Every stator tooth of a 200 V motor needs insulation between steel and coil. One piece goes on from each end, and both ends should use the same piece. Heights are from the stack's end face, radii from the motor's axis.

- Tooth: 10.5 mm wide, slot from radius 41.5 to 52.5, stack 44 mm long.
- Tape, 12 mm wide, covers the slot walls at mid-length.
- Coil: 35 turns of 1 mm enamelled wire, wound under tension. Neighbouring coils, 30° on, stay 1 mm apart.
- At one end two 1.2 mm pins with knurled feet stand at radius 54.5, 5.5° either side of the tooth's middle, feet at height 1.0. The coil's ends are wrapped on them and soldered.
- There a circuit board, 1.6 mm thick, rests at height 8, with a 2.4 mm locating hole at radius 53.4. The pins are soldered into it.
- Potted at 150 °C; class F.
- 480,000 a year.

The piece must hold its pins in place while they are soldered, and then through potting at 150 °C. Lead-free solder melts near 220 °C, and the iron is at 350 °C or more, so the soldering decides the plastic. I mould it in PPS with 40 % glass, which stays stiff to about 260 °C and melts at about 280 °C, and part the mould on the face that lies on the stack. An iron left on a pin would still melt its post, so the wire's ends are stripped of enamel before they are wrapped, and each joint is made within about 3 s. Whether the pins then still sit tight must be tried on the first pieces.

Two liners, 1.25 mm thick at the root and thinner toward the tip by their draft, reach 21.8 mm down the slot. Two pieces leave a 0.4 mm gap at mid-stack, and the tape laps 5.8 mm under each. Over the tooth's end the cap is rounded to R2, twice the wire's diameter, so the first layer bends without cracking its enamel.

Two cheeks, 8 mm high, hold the turns and carry the board. Their width stops half a millimetre short of the line between two teeth. Behind the outer cheek stand two posts of 3.6 mm with holes 3.5 mm deep for the pins. A slot 1.3 mm wide leads each wire through the cheek to its pin. A 2.2 mm peg with a tapered tip finds the board's hole.

CAD program (CadQuery, mm):

```python
"""Tooth insulator."""

from math import cos, radians, sin, tan
import cadquery as cq

PIN_DRAFT = 2
TEETH = 12
WIRE_D = 1
TOOTH_W = 10.5
SLOT_IN = 41.5
SLOT_OUT = 52.5
LINER, LINER_LENGTH, WINDING_END, COIL_GAP = 1.3, 21.8, 8, 1
CROWN_R = 2 * WIRE_D  # the first layer's bend at the tooth's ends
TERMINAL_D = 1.2
TERMINAL_R = 54.5
TERMINAL_ANGLE = 5.5
TERMINAL_POST_D = 3.6
TERMINAL_POST_H = 4.5
TERMINAL_DEPTH = 3.5
PEG_D, PEG_H, PEG_R = 2.2, 3, 53.4
BOARD_T = 1.6


def lean(height, angle):
    """What a drafted wall gains over its height."""
    return height * tan(radians(angle))


def polar(radius, angle):
    return radius * cos(radians(angle)), radius * sin(radians(angle))


TOOTH_HALF_ANGLE = 180 / TEETH


def slot_edge(y):
    """How far a tooth's winding may reach toward its neighbour's at this distance from the motor's axis."""
    return lean(y, TOOTH_HALF_ANGLE) - COIL_GAP / 2


TERMINALS = [polar(TERMINAL_R, 90 + side * TERMINAL_ANGLE) for side in (-1, 1)]
TERMINAL_FOOT = TERMINAL_POST_H - TERMINAL_DEPTH


def post_outline(x, y, diameter):
    """A round post that leans on the insulator's outer cheek."""
    r, foot = diameter / 2, SLOT_OUT - LINER / 2
    return (
        cq.Workplane()
        .moveTo(x + r, y)
        .threePointArc((x, y + r), (x - r, y))
        .lineTo(x - r, foot)
        .lineTo(x + r, foot)
        .close()
    )


def make_tooth_insulator():
    """Half a bobbin: two slot liners below z = 0; above, the crowned cap, two cheeks, two pin posts and a peg for the connection board."""
    x0, x1, y0, y1 = TOOTH_W / 2 + 0.05, TOOTH_W / 2 + LINER, SLOT_IN + LINER, SLOT_OUT - LINER
    inner, outer, low, high = slot_edge(SLOT_IN), slot_edge(y1), SLOT_IN + 0.05, SLOT_OUT - 0.05
    corner_r = 0.5

    def liner_outline(z, inset):
        """The liner's section at z, its walls drawn in by inset with the corners kept sharp."""
        return (
            cq.Workplane(origin=(0, 0, z))
            .moveTo(x0 + corner_r, low + inset)
            .lineTo(inner - inset, low + inset)
            .lineTo(inner - inset, y0 - inset)
            .lineTo(x1 - inset, y0 - inset)
            .lineTo(x1 - inset, y1 + inset)
            .lineTo(outer - inset, y1 + inset)
            .lineTo(outer - inset, high - inset)
            .lineTo(x0 + corner_r, high - inset)
            .tangentArcPoint((x0 + inset, high - corner_r), relative=False)
            .lineTo(x0 + inset, low + corner_r)
            .tangentArcPoint((x0 + corner_r, low + inset), relative=False)
            .close()
            .val()
        )

    tip = liner_outline(-LINER_LENGTH, lean(LINER_LENGTH, 0.5))
    liner = cq.Workplane(obj=cq.Solid.makeLoft([tip, liner_outline(0, 0)], True))
    part = liner.union(liner.mirror("YZ"))

    for half, start, end in ((inner, low, y0), (outer, y1, high)):
        part = part.union(
            cq.Workplane()
            .center(0, (start + end) / 2)
            .rect(2 * half, end - start)
            .extrude(WINDING_END, taper=0.6)
        )

    flat = x1 - CROWN_R
    bend_x, bend_z = polar(CROWN_R, 45)
    crown = (
        cq.Workplane("XZ")
        .workplane(offset=-low - 0.2)
        .moveTo(x1, 0)
        .threePointArc((flat + bend_x, bend_z), (flat, CROWN_R))
        .lineTo(-flat, CROWN_R)
        .threePointArc((-flat - bend_x, bend_z), (-x1, 0))
        .close()
        .extrude(low - high + 0.4)
    )
    part = part.union(crown)

    for x, y in TERMINALS:
        part = part.union(post_outline(x, y, TERMINAL_POST_D).extrude(TERMINAL_POST_H, taper=1))
        # A slot leads the wire through the cheek to its pin
        part = part.cut(
            cq.Workplane(origin=(0, 0, TERMINAL_POST_H))
            .center(x, (y1 + high) / 2)
            .rect(WIRE_D + 0.3, 2 * LINER)
            .extrude(WINDING_END, taper=-PIN_DRAFT)
        )
    part = part.cut(
        cq.Workplane(origin=(0, 0, TERMINAL_FOOT))
        .pushPoints(TERMINALS)
        .circle(TERMINAL_D / 2)
        .extrude(TERMINAL_DEPTH)
    )

    peg_r, peg_end = PEG_D / 2, WINDING_END + PEG_H
    peg = (
        cq.Workplane("XZ", origin=(0, PEG_R, 0))
        .polyline([(0, WINDING_END), (peg_r, WINDING_END), (peg_r - 0.03, WINDING_END + BOARD_T), (peg_r / 2, peg_end), (0, peg_end)])
        .close()
        .revolve(360, (0, 0), (0, 1))
    )
    return part.union(post_outline(0, PEG_R, PEG_D + 0.6).extrude(WINDING_END, taper=0.6)).union(peg)


result = make_tooth_insulator()
```
